Each door of a flying car is a flat plastic sheet with a window cut out. The pane closes that window from inside. Datum: x forward from mid-wheelbase, z up from the ground.

- The opening's corners are (-505, 1455), (-414, 985), (225, 985) and (75, 1455), each with a radius of 35.
- The door's inner face is flat round the opening.
- The door's frame lies on the same face: a lower rail with its top at z 952, an upper rail with its underside at z 1517, and a front stile whose rear edge runs from (243, 985) to (90, 1455).
- The occupant must see out, and the pane must not splinter if struck.
- It is exposed to rain and rotor wash.
- Ten a year, for left and right doors.

Polycarbonate doesn't splinter, so the pane is a 2 mm sheet of it, tinted. It stays flat like the door, so the same piece turned over fits the other side.

It needs a rim to be glued to the door's inner face. I offset the opening by 14 mm all round, which also turns the corner radius of 35 into 49. The front stile limits this lap: near the upper front corner the pane passes it by only about 0.8 mm, so a wider rim would lie on the tube. Below and above, the rails are 18 and 48 mm away.

The outline is laser-cut. Any browning of the edge is hidden behind the door's sheet. There are no holes, since screws through a thin pane would start cracks and let in rain.

The part in build123d (millimetres):

```python
"""Rear pane, laid down: x is the car's x, y is the car's z, and the thickness runs along z."""

import math
from build123d import *

REAR_WINDOW = [(-505, 1455, 35), (-414, 985, 35), (225, 985, 35), (75, 1455, 35)]
PANE_T, PANE_LAP = 2, 14


def outline(corners):
    """A face through corners (u, v) or (u, v, radius)."""
    radii = [c[2] if len(c) > 2 else 0 for c in corners]
    points, edges, ends = [Vector(c[0], c[1]) for c in corners], [], []
    for a, p, b, r in zip(points[-1:] + points, points, points[1:] + points[:1], radii):
        u, v = (a - p).normalized(), (b - p).normalized()
        half = math.radians(u.get_angle(v)) / 2
        ends.append((p + u * (r / math.tan(half)), p + (u + v).normalized() * (r / math.sin(half) - r), p + v * (r / math.tan(half))))
    for (a, middle, b), following, r in zip(ends, ends[1:] + ends[:1], radii):
        if r:
            edges.append(Edge.make_three_point_arc(a, middle, b))
        if (following[0] - b).length > 1e-6:
            edges.append(Edge.make_line(b, following[0]))
    face = Face(Wire(edges))
    return face if face.normal_at().Z > 0 else -face


window = REAR_WINDOW

with BuildPart() as part:
    with BuildSketch():
        add(outline(window))
        offset(amount=PANE_LAP)
    extrude(amount=PANE_T)

result = part.part
```
